- Holds a plastic fuel tank down on the deck of a spraying drone, and keeps it from sliding.
- Datum: the deck's top, under the tank's middle; x along the tank.
- The tank is 236 mm long, and its top is 118 mm above the deck. An upright groove in each end leaves 220 mm between the groove floors; each floor is 27 mm wide, centred on y = 0.
- Pipe fittings on the tank's top start 18 mm either side of y = 0.
- The deck has M4 threads at x = ±122.5, y = 0.
- The full tank weighs about 3.5 kg. Allow 2 g upward, 70 N, with engine vibration.
- Rain, petrol splashes and crop chemicals.
- 100 a year.

A band over the top, seated in the two end grooves, holds the tank in every direction with only two screws. I cut it as a flat strip from 1.5 mm 5052 sheet, which bends without cracking, and fold it into a top hat.

The inside is 220 mm wide and 118 mm high, to match the tank between its grooves. A width of 25 mm leaves 1 mm each side in the 27 mm grooves and passes between the fittings on top.

The feet are the weak place. Each takes 35 N at about 12 mm from its screw, which bends the 20.5 x 1.5 mm left beside the hole to about 55 MPa, well under the sheet's yield. They are 20 mm long, with 4.5 mm holes over the deck's threads. The feet are bent first, and powder coating protects the finished strap.

The part in FreeCAD (millimetres):

```python
"""Fuel strap."""

import FreeCAD as App
import Part
from FreeCAD import Vector

CLEAR = {3: 3.4, 4: 4.5, 5: 5.5, 6: 6.6}                 # clearance holes
FUEL_SIZE = (236, 160, 116)
FUEL_GROOVE = 8
FUEL_WAIST = FUEL_SIZE[0] - 2 * FUEL_GROOVE
PAD_SEAT = 2
HAT_W, HAT_T, HAT_FOOT, HAT_HOLE = 25, 1.5, 20, 12.5


def edges_at(shape, places):
    """The edges across the strap whose middles lie at the places (x, z)."""
    points = [Vector(x, 0, z) for x, z in places]
    return [e for e in shape.Edges if any(e.CenterOfMass.distanceToPoint(p) < 0.001 for p in points)]


width = FUEL_WAIST
height = FUEL_SIZE[2] + PAD_SEAT

inner = width / 2
outer = inner + HAT_T
end = inner + HAT_FOOT
top = height + HAT_T

# section of the bent sheet, with sharp corners
section = [
    (-end, 0), (-inner, 0), (-inner, height), (inner, height), (inner, 0), (end, 0),
    (end, HAT_T), (outer, HAT_T), (outer, top), (-outer, top), (-outer, HAT_T), (-end, HAT_T),
]
points = [Vector(x, -HAT_W / 2, z) for x, z in section]
strap = Part.Face(Part.makePolygon(points + points[:1])).extrude(Vector(0, HAT_W, 0))

# bends: outside and inside radii are concentric
outside = [(-inner, 0), (inner, 0), (-outer, top), (outer, top)]
inside = [(-outer, HAT_T), (outer, HAT_T), (-inner, height), (inner, height)]
strap = strap.makeFillet(2 * HAT_T, edges_at(strap, outside))
strap = strap.makeFillet(HAT_T, edges_at(strap, inside))

for s in (-1, 1):
    strap = strap.cut(Part.makeCylinder(CLEAR[4] / 2, HAT_T + 2, Vector(s * (width / 2 + HAT_HOLE), 0, -1)))

result = strap
Part.show(result)
```
